Front end of a 750 W servo motor: it bolts to the machine and carries the front bearing. Datum: mounting face z = 0, positive into the motor.

- Machine: 80 mm square, four M6 on a 90 circle at the corners; pilot 70 h7, 3 high.
- Bearing 20 x 42 x 12 from z = 3, held both ways. It carries 593 N across, 197 N forward and 97 N rearward.
- Lip seal 32 outside, z = -2.5 to 2.5. It goes in from the front, after a sleeve through its seat has backed the bearing's inner ring (27 outside).
- Housing: end face at z = 8, bore 75, sealed by a 1.5 cord O-ring.
- Four M4 bolts from behind at (21, 35) and its quarter turns, tips at z = 3.5.
- Winding: stay in front of z = 17 outside 50 diameter, and of z = 19 inside it.
- Passes 7.16 N m; splashes outside.
- 30,000 a year.

The volume pays for a die, so this is an A380 casting with its fits turned and its holes drilled. Bearing seat and housing spigot are turned in one chucking, so the rotor runs true to the housing; the pilot is then turned true to them.

The bearing sits against a shoulder of 36 bore at z = 3, with a circlip groove of 44.5 behind it. The seal's seat has no inner step, so the sleeve passes. The hub ends at z = 18.5, inside the winding's limit.

A ring cored between hub and spigot leaves a 6.5 mm floor under the pilot, and three arc recesses, 4 deep, thin it to 2.5. The core leans 4°, the outside 1.5°.

The M4 holes are blind, 0.7 short of the front, so they open no leak. The bolts bite 4.5 mm. The spigot's O-ring groove squeezes the cord by 20%.

CAD program (CadQuery, mm):

```python
"""Flange."""

import math
import cadquery as cq

FRAME = 80
FLANGE_T, FLANGE_CORNER = 8, 5
BOLT_CIRCLE, BOLT_HOLE = 90, 6.6  # 80 frame: four M6 on a 90 circle
PILOT_D, PILOT_H = 70, 3  # 80 frame: pilot 70 h7
ARC_R, ARC_W, ARC_SPAN, ARC_DEPTH = 27, 6, 102, 4  # three recesses in the pilot's face
CAST_DRAFT = 1.5
CORE_DRAFT = 4
HOUSING_BORE = 75
LOBE_SCREW = (21, 35)  # one of the four M4 bolts from behind; the others are its quarter turns
TIE_TAP = (5.6, 6.7)
SPIGOT_PLAY, SPIGOT_H, SPIGOT_INSIDE = 0.04, 4, 67
FRONT_ORING = (72.5, 1.5, 2)
ORING_LAND, ORING_SQUEEZE = 0.8, 0.2
SEAL_OD, SEAL_W, SEAL_Z = 32, 5, -2.5  # goes in from the front, after the rotor is pressed home
FRONT_BEARING, FRONT_BEARING_Z = (20, 27, 42, 12, 6.35), 3  # 6004: bore, inner ring, outside, width, ball
CLIP_GROOVE = 44.5
CLIP_SLOT = 1.85
FRONT_HUB_D, FRONT_HUB_END, FLANGE_FLOOR, SHOULDER_D = 48, 18.5, 3.5, 36


def tan(degrees):
    return math.tan(math.radians(degrees))


def turned(point, degrees):
    """A point (x, y) turned about the origin."""
    c, s = math.cos(math.radians(degrees)), math.sin(math.radians(degrees))
    return (point[0] * c - point[1] * s, point[0] * s + point[1] * c)


def fourfold(points):
    return [turned(p, 90 * k) for k in range(4) for p in points]


TIE_BOLTS = fourfold([LOBE_SCREW])


def revolved(points):
    """A solid of revolution about Z from its profile's corners (radius, z)."""
    return cq.Workplane("XZ").polyline(points).close().revolve(360, (0, 0, 0), (0, 1, 0))


def tapped(d, core, thread, depth):
    """A blind tapped hole from z = 0 downward: the thread, the core hole under it and the drill's point."""
    return revolved([(0, 0), (d / 2, 0), (d / 2, -thread), (core / 2, -thread), (core / 2, -depth), (0, -depth - core / 2 * tan(20))])


def spigot_profile(bore, play, height, o_ring, shoulder, way):
    """From a shoulder to a spigot's nose: the O-ring's groove and the lead-in."""
    _, cord, width = o_ring
    r, root = (bore - play) / 2, bore / 2 - (1 - ORING_SQUEEZE) * cord
    steps = [(r, 0), (r, ORING_LAND), (root, ORING_LAND), (root, ORING_LAND + width), (r, ORING_LAND + width), (r, height - 0.4), (r - 0.4, height)]
    return [(radius, shoulder + way * z) for radius, z in steps]


FRONT_SPIGOT = spigot_profile(HOUSING_BORE, SPIGOT_PLAY, SPIGOT_H, FRONT_ORING, FLANGE_T, 1)


def flange_bore():
    """Seal seat, bearing seat and circlip groove, from the front. With the seal out, a sleeve backs the bearing's inner ring while the rotor is pressed in."""
    seal, seat, clip = SEAL_OD / 2, FRONT_BEARING[2] / 2, FRONT_BEARING_Z + FRONT_BEARING[3]
    return [(seal + 0.4, -PILOT_H), (seal, SEAL_Z), (seal, SEAL_Z + SEAL_W), (SHOULDER_D / 2 - 0.5, SEAL_Z + SEAL_W), (SHOULDER_D / 2, FRONT_BEARING_Z),
            (seat, FRONT_BEARING_Z), (seat, clip), (CLIP_GROOVE / 2, clip), (CLIP_GROOVE / 2, clip + CLIP_SLOT), (seat, clip + CLIP_SLOT),
            (seat, FRONT_HUB_END - 0.5), (seat + 0.5, FRONT_HUB_END)]


def flange_pocket():
    """The cored ring between hub and spigot, from the hub's end outward."""
    nose = FLANGE_T + SPIGOT_H
    return [(FRONT_HUB_D / 2, FRONT_HUB_END), (FRONT_HUB_D / 2 + (FRONT_HUB_END - FLANGE_FLOOR) * tan(CORE_DRAFT), FLANGE_FLOOR),
            (SPIGOT_INSIDE / 2 - (nose - FLANGE_FLOOR) * tan(CORE_DRAFT), FLANGE_FLOOR), (SPIGOT_INSIDE / 2, nose)]


def arc_section(inset):
    start, end = turned((FRAME, 0), -ARC_SPAN / 2 + inset), turned((FRAME, 0), ARC_SPAN / 2 - inset)
    return (
        cq.Sketch()
        .circle(ARC_R + ARC_W / 2 - inset)
        .circle(ARC_R - ARC_W / 2 + inset, mode="s")
        .polygon([(inset, 0), start, (2 * FRAME, 0), end, (inset, 0)], mode="i")
        .clean()
        .vertices()
        .fillet(1)
        .reset()
    )


def arc_recess():
    floor, lean = ARC_DEPTH - PILOT_H, (ARC_DEPTH + 1) * tan(CORE_DRAFT + 2)
    return (
        cq.Workplane("XY")
        .placeSketch(
            arc_section(0).moved(cq.Location(cq.Vector(0, 0, -PILOT_H - 1))),
            arc_section(lean).moved(cq.Location(cq.Vector(0, 0, floor))),
        )
        .loft(ruled=True)
        .faces(">Z")
        .edges()
        .fillet(0.6)
    )


plate = (
    cq.Workplane("XY", origin=(0, 0, FLANGE_T))
    .placeSketch(cq.Sketch().rect(FRAME, FRAME).vertices().fillet(FLANGE_CORNER).reset())
    .extrude(-FLANGE_T, taper=CAST_DRAFT)
    .cut(cq.Workplane("XY").circle(SPIGOT_INSIDE / 2 + 1).extrude(FLANGE_T))
)

pilot = [(PILOT_D / 2, 0), (PILOT_D / 2, 0.5 - PILOT_H), (PILOT_D / 2 - 0.5, -PILOT_H)]
hub = (
    revolved(flange_bore() + flange_pocket() + FRONT_SPIGOT[::-1] + pilot)
    .edges()
    .filter(lambda e: e.geomType() == "CIRCLE" and abs(e.Center().z - FLANGE_FLOOR) < 0.01)
    .fillet(1.5)
)
flange = plate.union(hub)

recess = arc_recess()
for angle in (60, 180, 300):
    flange = flange.cut(recess.rotate((0, 0, 0), (0, 0, 1), angle))

flange = flange.cut(cq.Workplane("XY").polarArray(BOLT_CIRCLE / 2, 45, 360, 4).circle(BOLT_HOLE / 2).extrude(FLANGE_T))

tie_hole = tapped(4, 3.3, *TIE_TAP)
for x, y in TIE_BOLTS:
    flange = flange.cut(tie_hole.translate((x, y, FLANGE_T)))

result = flange
```
